Pool robot, corner rollers: each roller turns freely and keeps the hull off tiles and liner. This job is the core that the soft tyre is moulded on to.

- Axle: a fixed 4 mm stainless pin, upright, held at both ends.
- Two fixed stubs, 8 mm across, face each other on the pin, 18.6 mm apart. The core runs between them.
- The finished roller is to be 36 mm across, and the tyre needs at least 3 mm of depth. The tyre must not creep along the core or come off.

Both propellers together press one roller against a wall with about 5 N; a bump at 0.25 m/s brings about 0.2 J. It runs wet, in chlorine or salt, with fine grit and no grease. 160,000 a year.

With no grease, the core itself has to be the bearing. Acetal slides well on wet stainless steel and hardly swells, so I mould the hub in it and need no bush. Chlorine slowly attacks acetal. The pin is loose in the bore, so no hoop stress is there to open cracks, but the bore's wear in chlorinated water with grit is still to be tested. The bore is 4.2 mm in the middle and opens to 4.4 at the ends. That is draft for a tool parted at mid-height, and room for grit to leave.

The hub is 18 mm long, which leaves 0.3 mm to each stub. A solid core would sink and cool slowly, so there is a boss, a web 2.2 mm thick and a rim of about the same thickness, with 1.1 mm radii where the web meets them.

The rim is 28 mm across, which leaves 4 mm for the tyre. A ridge 0.8 mm high round its middle locks the tyre lengthwise, and 3.2 mm is left over it. With a 29 mm rim only 2.7 mm would be left there, 0.3 mm short of the 3 mm that the tyre needs. The gate sits on the rim, where the tyre covers its mark.

CAD program (CadQuery, mm):

```python
"""Wheel hub."""

import cadquery as cq

WALL = 2.2
INSIDE_R = WALL / 2
PIN = 4  # ISO 2338
WHEEL_H = 18
HUB_D = 28  # leaves the tyre 3.2 over the ridge


def both(half):
    """An outline that is symmetric in v, from its upper half."""
    return [*half, *((u, -v) for u, v in half[::-1] if v)]


def hub_rim():
    """From the edge to the middle, where a ridge keys the tyre on."""
    r = HUB_D / 2
    return [(r - 0.15, WHEEL_H / 2), (r, 1), (r + 0.8, 0.8)]


r, half, web = HUB_D / 2, WHEEL_H / 2, 1.1
upper = [(PIN / 2 + 0.1, 0), (PIN / 2 + 0.2, half), (4, half), (4.15, web), (r - 2.2, web), (r - 2.05, half), *hub_rim()]
hub = (
    cq.Workplane("XZ")
    .polyline(both(upper))
    .close()
    .revolve(360, (0, 0), (0, 1))
    .edges("%CIRCLE")
    .filter(lambda e: abs(abs(e.Center().z) - web) < 0.01)
    .fillet(INSIDE_R)
)

result = hub
```
